Behind a gasketed cabinet door, this part closes the latch's cut-out (26 × 76, 32 wide at the lock) to IP65 and carries the mechanism that pulls the door in. Depths run from the door's inside face, heights from the drive axis. A guide sleeve, 14.9 across with two keys 4 wide over 18, lies 18.5 to 35 deep and pulls rearward with 300 N and 9 N m of tilt; it has a 2.7 cross hole at 31. In front of it turns a 10 mm neck with a 10 × 1.5 O-ring, and a 14.2 collar that needs a stop at 17.5. The cam seats at 42.5 when shut, and moves 6 rearward before it swings. A housing on the door's front enters 25.7 wide and takes three M3 screws with 7.5 sealing washers under their heads, 9.3 up and 9.3 to each side, and 15.6 down; they mustn't fall out. A lock, 17 × 33, sits 35.5 down, with two optional M4 screws 17 apart and 56 down. Room is 50 × 105, and we build 20,000 a year.

A deep box with a bored barrel, sealed in one piece, suits zinc die casting. I passivate it and paint the pocket that shows from the front. Walls are about 2 mm and draft toward the door or the rear, without undercuts.

The box is 30 × 79 and, below the barrel, 43.5 deep, bulged 4 each side for the lock. Its flange has a groove for a foam bead, which is squeezed 38% when the cap meets the door.

The barrel is 22 across with a 15 bore. Flutes let a key reach the upper screws. A rib on its side takes an M4 set screw into the sleeve's hole. The O-ring's gland is 12.3, so the gap is 1.15 and the squeeze 23%; its mouth is tapered to lead the ring in.

The three screw holes are tapped, which holds necked screws captive. The lock's screw holes are left as knock-outs with a 0.6 skin, so an unused one stays closed.

The model, in FreeCAD:

```python
"""Cap. X runs across, Y up and Z to the rear, from the drive axis at the door's front face: the brief's depths are Z less 2.5."""

import FreeCAD as App
import Part
from FreeCAD import Vector
from math import radians, tan

DRAFT, CORE_DRAFT, WALL, RIB = 1, 2, 2, 1.6
EDGE_R, SMALL_R, CORE_R, BREAK, GAP = 0.8, 0.5, 0.4, 0.3, 0.4
RUN = 0.1
SCREW_D = 3
SCREW_AT = 9.3
LOW_SCREW_Y = -15.6
BOSS_D = 6
CAP_FACE, CAP_STEP, BULGE_END, CAP_BACK = 2.5, 19, 37.5, 46  # drawn as on a door 2.5 thick, with the foam free
CAP_W, CAP_TOP, BLOCK_TOP, CAP_END, CAP_CORNER = 30, 15, -10.4, -64, 3
LOCK_Y, BULGE, BULGE_L, BULGE_DRAFT = -35.5, 4, 35, 2.5  # room for the module of a size 40 half cylinder
FLANGE, FLANGE_T, FLANGE_CORNER = 3.5, 2.1, 5
FLANGE_ROOT = 4.7  # the flange thickens toward the wall, behind the foam's groove
BEAD_AT, BEAD_W, BEAD_H, BEAD_CORNER = 0.7, 4, 1.2, 2.7
BEAD_ROOT = 1.95  # the foam is squeezed 38% when the cap's face meets the door
BARREL_D, BARREL_END, FLUTE_R, WEB_W, RELIEF_D = 22, 37.5, 4.5, 12.8, 23.6
CAP_FLOOR, BORE_D, WEB_CORE_END, SCREW_GUIDE = 16.9, 15, 32, 39
NECK_D = 10
GLAND_D = 12.3
GLAND_Z = 17.8
GLAND_MOUTH = 13.1
GLAND_LEAD = 0.7
KEY_W, KEY_D, KEY_L = 4, 18, 2.5  # two keys of the guide sleeve
GRUB_D = 4
GRUB_L = 8
GRUB_Z = 33.5
GRUB_RIB_R = 2.5
DOG_X = 5.7
LOCK_SCREW_X, LOCK_SCREW_Y, LOCK_HOLE, SKIN = 8.5, -56, 4.5, 0.6  # knock-outs for the lock module's two sealed M4 screws
GUIDE_D = BORE_D - RUN
CAM_BODY = 20
GRUB_END = DOG_X + GRUB_L
SCREWS = [(side * SCREW_AT, SCREW_AT) for side in (-1, 1)]
SEATS = [*[(x, y, CAP_STEP, CAP_FLOOR) for x, y in SCREWS], (0, LOW_SCREW_Y, CAP_BACK, SCREW_GUIDE)]


def slope(length, angle=DRAFT):
    return length * tan(radians(angle))


def clean(shape):
    """The shape with its flush faces and edges merged."""
    unify = Part.ShapeUpgrade.UnifySameDomain(shape, True, True, True)
    unify.allowInternalEdges(False)
    unify.build()
    return unify.shape()


def turned(profile):
    """A solid of revolution about Z from (diameter, z) corners."""
    points = [Vector(d / 2, 0, z) for d, z in profile]
    face = Part.Face(Part.makePolygon(points + points[:1]))
    return face.revolve(Vector(0, 0, 0), Vector(0, 0, 1), 360)


def smooth_outline(z, corners):
    """A closed outline at depth z, upward from its last point, of lines and arcs that are each tangent to the one before."""
    points = [Vector(x, y, z) for x, y in corners]
    heading = Vector(0, 1, 0)
    edges = []
    for start, end in zip(points[-1:] + points[:-1], points):
        length = start.distanceToPoint(end)
        chord = (end - start) * (1 / length)
        if heading.cross(chord).Length < 1e-6:
            edges.append(Part.LineSegment(start, end).toShape())
        else:
            middle = start + (heading + chord) * (length / (2 + 2 * heading.dot(chord)))
            edges.append(Part.Arc(start, middle, end).toShape())
            heading = chord * (2 * heading.dot(chord)) - heading
    return Part.Wire(edges)


def rounded_rect(z, width, height, corner, x=0, y=0):
    w, h = width / 2, height / 2
    points = []
    for s in (1, -1):
        points += [
            (x + s * w, y + s * (h - corner)),
            (x + s * (w - corner), y + s * h),
            (x - s * (w - corner), y + s * h),
            (x - s * w, y + s * (h - corner)),
        ]
    return smooth_outline(z, points)


def ruled_loft(outlines):
    return Part.makeLoft(outlines, True, True)


def drafted_block(z, length, width, height, corner, angle=DRAFT, x=0, y=0):
    """A block with rounded corners that narrows from depth z to the rear."""
    fall = slope(length, angle)
    return ruled_loft(
        [
            rounded_rect(z, width, height, corner, x, y),
            rounded_rect(z + length, width - 2 * fall, height - 2 * fall, corner - fall, x, y),
        ]
    )


def rounded_end(core):
    """A core with the edges of its rear face rounded."""
    rear = max(core.Faces, key=lambda f: f.CenterOfMass.z)
    return core.makeFillet(CORE_R, rear.Edges)


def cap_outline(z, grow, top=CAP_TOP, corner=CAP_CORNER, share=1):
    """The cap's drafted outline at depth z, grown by so much all round, with that share of its bulges."""
    grow -= slope(z - CAP_FACE)
    side, rise = CAP_W / 2 + grow, share * (BULGE - slope(z - CAP_FACE, BULGE_DRAFT))
    high, low = top + grow, CAP_END - grow
    points = []
    for s, end in ((1, high), (-1, low)):  # up the right side, then down the left
        if share:
            points += [
                (s * side, LOCK_Y - s * 0.5 * BULGE_L),
                (s * (side + 0.4 * rise), LOCK_Y - s * 0.3 * BULGE_L),
                (s * (side + 0.4 * rise), LOCK_Y + s * 0.3 * BULGE_L),
                (s * side, LOCK_Y + s * 0.5 * BULGE_L),
            ]
        points += [
            (s * side, end - s * corner),
            (s * (side - corner), end),
            (-s * (side - corner), end),
            (-s * side, end - s * corner),
        ]
    return smooth_outline(z, points)


def cap_body(wall, step):
    """The stepped box with its bulges, or the room inside it."""
    corner, end = CAP_CORNER - 0.75 * wall, BULGE_END - wall
    box = rounded_end(ruled_loft([cap_outline(z, -wall, CAP_TOP, corner, 0) for z in (CAP_FACE, step)]))
    bulged = ruled_loft(
        [cap_outline(z, -wall, BLOCK_TOP, corner, share) for z, share in ((CAP_FACE, 1), (end - SMALL_R, 1), (end, 0.8))]
    )
    block = ruled_loft([cap_outline(z, -wall, BLOCK_TOP, corner, 0) for z in (end, CAP_BACK - wall)])
    return rounded_end(clean(clean(box.fuse(bulged)).fuse(block)))


def make_foam_seal():
    middle = CAP_W / 2 + BEAD_AT
    y = CAP_END - BEAD_AT + BEAD_CORNER
    inner, outer = (Vector(middle + side * BEAD_W / 2, y, CAP_FACE) for side in (-1, 1))
    profile = Part.Wire(
        [
            Part.Arc(outer, Vector(middle, y, CAP_FACE - BEAD_H), inner).toShape(),
            Part.Arc(inner, Vector(middle, y, CAP_FACE + BEAD_ROOT), outer).toShape(),
        ]
    )
    return cap_outline(CAP_FACE, BEAD_AT, corner=BEAD_CORNER).makePipeShell([profile], True, False, 0)


def sleeve_seat(play, front):
    """The drafted outside of the guide sleeve's tube with its two keys, grown by so much all round."""
    mouth = GUIDE_D + 2 * play
    tube = turned(
        [(0, front), (mouth - 2 * slope(BARREL_END - front, DRAFT / 2), front), (mouth, BARREL_END), (0, BARREL_END)]
    )
    depth = KEY_L + 4 * play
    fall = slope(depth)
    keys = drafted_block(
        BARREL_END - depth,
        depth,
        KEY_W + 2 * play - 2 * fall,
        KEY_D + 2 * play - 2 * fall,
        EDGE_R - fall,
        -DRAFT,
    )
    return clean(tube.fuse(keys))


cast = False

# a boss in the pocket guides the lower screw
boss = ruled_loft(
    [
        smooth_outline(
            z,
            [
                (r, LOW_SCREW_Y + BOSS_D),
                (-r, LOW_SCREW_Y + BOSS_D),
                (-r, LOW_SCREW_Y),
                (r, LOW_SCREW_Y),
            ],
        )
        for z, r in (
            (SCREW_GUIDE, BOSS_D / 2),
            (CAP_BACK, BOSS_D / 2 + slope(CAP_BACK - SCREW_GUIDE, CORE_DRAFT)),
        )
    ]
)
pocket = clean(cap_body(WALL, CAP_FLOOR).cut(boss))

rim = [cap_outline(z, FLANGE, corner=FLANGE_CORNER) for z in (CAP_FACE, CAP_FACE + FLANGE_T)]
cap = clean(ruled_loft([*rim, cap_outline(CAP_FACE + FLANGE_ROOT, -BREAK)]))
rim_edges = [e for e in cap.Edges if abs(e.CenterOfMass.z - CAP_FACE - FLANGE_T) < RUN]
cap = clean(cap.makeFillet(EDGE_R, rim_edges))
cap = clean(cap.fuse(cap_body(0, CAP_STEP)))

# the step's fillet ends where the corners of the block fade into the sides
fade_y = BLOCK_TOP - CAP_CORNER + 0.2
above = Part.makeBox(2 * CAP_W, 2 * CAP_W, 2 * CAP_BACK, Vector(-CAP_W, fade_y, 0))
upper, lower = cap.common(above), cap.cut(above)
step_middle = Vector(0, BLOCK_TOP, CAP_STEP)
step_edge = min(upper.Edges, key=lambda e: e.CenterOfMass.distanceToPoint(step_middle))
cap = clean(lower.fuse(upper.makeFillet(CORE_R, [step_edge])))

# Barrel on its web, fluted for the screws; the box behind it is relieved for the cam's hub
barrel_l = BARREL_END - CAP_STEP
foot = slope(barrel_l)
web = Part.makeWedge(
    -WEB_W / 2 - foot,
    0,
    -RELIEF_D / 4 - foot,
    -RELIEF_D / 4,
    -WEB_W / 2,
    WEB_W / 2 + foot,
    barrel_l,
    RELIEF_D / 4 + foot,
    RELIEF_D / 4,
    WEB_W / 2,
)
web = web.rotated(Vector(0, 0, 0), Vector(1, 0, 0), 90).translated(Vector(0, -RELIEF_D / 4, CAP_STEP))
grub_rib = drafted_block(  # rib for the set screw
    CAP_STEP, barrel_l, GRUB_END + 2 * foot, 2 * GRUB_D + 2 * foot, GRUB_RIB_R + foot, x=GRUB_END / 2
)
barrel = Part.makeCone(BARREL_D / 2 + foot, BARREL_D / 2, barrel_l, Vector(0, 0, CAP_STEP))
barrel = clean(barrel.fuse(web))
barrel = clean(barrel.fuse(grub_rib))
for x, y in SCREWS:
    barrel = barrel.cut(Part.makeCone(FLUTE_R - foot, FLUTE_R, barrel_l, Vector(x, y, CAP_STEP)))
cap = clean(cap.fuse(clean(barrel)))
below = Part.Vertex(0, -BARREL_D, CAP_STEP)
long_edges = [e for e in cap.Edges if e.Length > WEB_W + 1 and e.CenterOfMass.z > CAP_STEP + 1]
web_edges = sorted(long_edges, key=lambda e: e.distToShape(below)[0])[:2]
cap = clean(cap.makeFillet(SMALL_R, web_edges))
cap = cap.cut(turned([(0, BARREL_END), (RELIEF_D - GAP, BARREL_END), (RELIEF_D, CAP_BACK), (0, CAP_BACK)]))
cap = clean(cap)
cap = clean(cap.cut(pocket))
cap = clean(cap.cut(make_foam_seal()))

# Hollow of the web, seat of the guide sleeve, whose floor stops the cam sleeve, the O-ring's gland with its lead-in, knock-outs
cap = cap.cut(
    drafted_block(
        CAP_FLOOR,
        WEB_CORE_END - CAP_FLOOR,
        WEB_W - 2 * RIB,
        3 * WALL,
        EDGE_R,
        CORE_DRAFT,
        y=-BORE_D / 2 - WALL - 1.5 * WALL,
    )
)
cap = cap.cut(sleeve_seat(RUN / 2, CAM_BODY).translated(Vector(RUN / 2, 0, 0)))  # off centre by its play, which the set screw takes up
cap = cap.cut(
    turned(
        [
            (0, CAP_FLOOR),
            (NECK_D + GAP, CAP_FLOOR),
            (NECK_D + GAP, GLAND_Z),
            (GLAND_D, GLAND_Z),
            (GLAND_D, CAM_BODY - GLAND_LEAD),
            (GLAND_MOUTH, CAM_BODY),
            (0, CAM_BODY),
        ]
    )
)
for side in (-1, 1):
    knock_out = Vector(side * LOCK_SCREW_X, LOCK_SCREW_Y, CAP_BACK - WALL + SKIN)
    cap = cap.cut(Part.makeCylinder(LOCK_HOLE / 2, WALL - SKIN, knock_out))
if not cast:  # tapped, to keep the necked screws captive and for the set screw
    for x, y, seat, inside in SEATS:
        cap = cap.cut(Part.makeCylinder(SCREW_D / 2, seat - inside, Vector(x, y, inside)))
    cap = cap.cut(Part.makeCylinder(GRUB_D / 2, CAP_W, Vector(0, 0, GRUB_Z), Vector(1, 0, 0)))

result = clean(cap)
Part.show(result)
```
